Drone arms plug in electrically as well as mechanically, and the fixed half of the connector wears out. It must be replaceable from the open end of its socket tube with a long driver. Design what it screws to.

The tube is aluminium. It is bored 30 mm for the first 62 from its mouth and 29 for at least 8 behind that, and the step between them is the datum. The connector's flange rests on the step. Its body, 17 across, runs on into the narrower bore, with the leads behind it. Two M3 x 8 screws pass through the 2.5 mm flange, 23 apart. The tube can have one 2 mm cross hole, 2.5 behind the step and at right angles to the line of the screws.

Your part stays in the tube for good and takes the push and pull of six contacts each time an arm goes in or out. Six per aircraft, 600 a year.

The space left is a ring between a 17 mm connector body and a 29 mm bore, so the part is turned from 6061-T6 bar. It is 28.8 outside, for a 0.1 mm bond line, and 17.5 inside, so the connector passes freely.

It is 5 mm long. That gives the M3 screws ten turns of thread in aluminium, which suits screws that come out again. The threads go right through, because the screws reach 5.5 mm past the flange. At 11.5 mm from the centre they have more than 1 mm of metal on either side.

A 2 mm radial hole halfway along takes a spring pin through the tube. It sets the ring's face level with the step and backs up the bond against the contacts' pull. It lies a quarter turn from the screws, where the ring is solid. The outer edge at the far end is chamfered 0.5, since that end goes in first.

CAD program (build123d, mm):

```python
"""Receptacle seat. Bonded and pinned in a socket tube, its face level with the step at z = 0."""

from build123d import *

GLUE = 0.1  # bond line
EDGE = 0.5  # the usual chamfer
SPRING_PIN_D = 2
TUBE_BORE = 29
RECEPTACLE_PITCH = 23
RECEPTACLE_SEAT_L = 5
RECEPTACLE_SEAT_BORE = 17.5
SIDES = (-1, 1)


def facing(point, normal, x_dir=None):
    return Plane(point, x_dir=x_dir, z_dir=normal).location


def turned(*profile):
    """A solid of revolution about z from points (radius, z)."""
    with BuildPart() as solid:
        with BuildSketch(Plane.XZ):
            Polygon(*profile, align=None)
        revolve()
    return solid.part


RECEPTACLE_HOLES = [(0, side * RECEPTACLE_PITCH / 2) for side in SIDES]
SEAT_PIN_AT = facing((TUBE_BORE / 2 - GLUE, 0, -RECEPTACLE_SEAT_L / 2), (1, 0, 0))

bore, r = RECEPTACLE_SEAT_BORE / 2, TUBE_BORE / 2 - GLUE
with BuildPart() as seat:
    add(turned((bore, 0), (bore, -RECEPTACLE_SEAT_L), (r - EDGE, -RECEPTACLE_SEAT_L), (r, EDGE - RECEPTACLE_SEAT_L), (r, 0)))
    with Locations(*RECEPTACLE_HOLES):
        Hole(3 / 2)  # M3
    with Locations(SEAT_PIN_AT):
        Hole(SPRING_PIN_D / 2, r)

result = seat.part
```
